In each pole of a three-pole breaker, this conductor takes 80 A from a cable terminal to a fixed contact, and in a 50 kA fault it has to help throw the moving arm open; 300,000 a year, in closed panels at up to 40 °C. Measured outward and down from the axis of the pole's 26.2 mm rotor, a contact tip 7 mm long and 5 mm wide sits 18 mm out on a face 6.5 mm down, with the arm running radially above it and arc plates reaching out to 27.6 mm. The casing ends 34.5 mm out and 21.5 mm down; beyond it, an M8 cable lug bolts on 48 mm out, on a face 2.5 mm down, over a nut plate and between moulded ledges 15.5 mm apart, at 6 N m.

The strap folds back under its own contact. Current reaches the tip flowing outward while the arm above carries it inward, so the two repel and a fault current throws the arm open. The rounded fold clears the rotor by 0.6 mm.

Copper ETP of 12 x 2.28 mm gives 27.4 mm², so 80 A makes 2.9 A/mm². Over the 59 mm from bolt to tip the loss is 0.0175 x 0.059 / 27.4 x 80² = 0.24 W.

Past the tip, the end runs on to 27 mm, so the arc's foot can move out under the plates.  At the terminal the strap widens to 15 mm, and the ledges stop it turning as the bolt is tightened.

A progressive die blanks and bends it at 2 mm inside radius, with the 8.4 mm hole 4.8 mm clear of the nearest bend. It is silver plated after the tip is brazed on.

CAD program (build123d, mm):

```python
"""Line strap."""

import math
from build123d import *

V = Vector  # a point of the side view, (x, z)
PLAN = Plane.XY
SIDE = Plane.XZ
DRAFT = 0.5
THICK = 2.28
LENGTH = 140
TERMINAL_X, TERMINAL_Z, TERMINAL_HOLE, PAD_W, PAD_X = 61.5, 22, 8.4, 15, (52.7, 69.3)
AXLE = V(-13.5, 24.5)
SHELL_X = 34.5
TIP_T = 1.5
ARM_Z = 5
STRAP_W, STRAP_R, STRAP_FACE, STRAP_END, FOLD_X, RETURN_Z = 12, 2, ARM_Z + TIP_T, 27, 11.3, 16.3
LEG_Z, RISER_X, PAD_Z = STRAP_FACE + THICK / 2, SHELL_X + 1.35, TERMINAL_Z - AXLE.Y - THICK / 2
LINE_PATH = [(-STRAP_END, -LEG_Z), (-FOLD_X, -LEG_Z), (-FOLD_X, -RETURN_Z), (-RISER_X, -RETURN_Z), (-RISER_X, PAD_Z), (-PAD_X[1] - AXLE.X, PAD_Z)]


def outline(*corners):
    """A face from corners: a point, (x, y), (x, y, radius) or (point, radius)."""
    corners = [(c.X, c.Y) if isinstance(c, V) else (c[0].X, c[0].Y, c[1]) if isinstance(c[0], V) else c for c in corners]
    with BuildSketch() as face:
        Polygon(*[c[:2] for c in corners], align=None)
        for x, y, radius in (c for c in corners if len(c) == 3 and c[2]):
            fillet(face.vertices().sort_by_distance((x, y, 0))[0], radius)
    return face.sketch


def mirrored(*corners):
    """An outline that is symmetric about y = 0, from its upper half."""
    return outline(*corners, *[(x, -y, *radius) for x, y, *radius in reversed(corners) if y])


def discs(d, *centres):
    with BuildSketch() as face:
        with Locations(*centres or [(0, 0)]):
            Circle(d / 2)
    return face.sketch


def prism(sketch, start, end, plane=PLAN, draft=DRAFT):
    """The sketch drawn out along the plane's normal; it narrows from start to end."""
    solids = [Solid.extrude(face, (0, 0, abs(end - start))) for face in sketch.faces()]
    if draft:
        solids = [s.draft(s.faces().sort_by(Axis.Z)[1:-1], PLAN, draft) for s in solids]
    return [plane.offset(start) * (s if end > start else s.mirror(PLAN)) for s in solids]


def pad(*sizes, mode=Mode.ADD, **options):
    add(prism(*sizes, **options), mode=mode)


def slab(sketch, thickness=2 * LENGTH, plane=SIDE, mode=Mode.ADD):
    pad(sketch, -thickness / 2, thickness / 2, plane, 0, mode=mode)


def pierce(sketch, plane=SIDE):
    slab(sketch, plane=plane, mode=Mode.SUBTRACT)


def trim(sketch, plane=SIDE):
    slab(sketch, plane=plane, mode=Mode.INTERSECT)


def bent(path, thickness, radius):
    """The edge view of strip that is bent along a centre line."""
    with BuildSketch() as face:
        with BuildLine():
            FilletPolyline(*path, radius=radius + thickness / 2)
        trace(line_width=thickness)
    return face.sketch


def strap_plan(shoulder, end, other_end):
    """A strap that widens to its terminal pad."""
    flare = shoulder + math.copysign(1.5, end - shoulder)
    return mirrored((other_end, STRAP_W / 2), (shoulder, STRAP_W / 2), (flare, PAD_W / 2), (end, PAD_W / 2, 2))


with BuildPart() as strap:
    slab(bent(LINE_PATH, THICK, STRAP_R))
    trim(strap_plan(-PAD_X[0] - 0.3 - AXLE.X, LINE_PATH[-1][0], 0), PLAN)
    pierce(discs(TERMINAL_HOLE, (-TERMINAL_X - AXLE.X, 0)), PLAN)  # for an M8 cable lug

result = strap.part
```
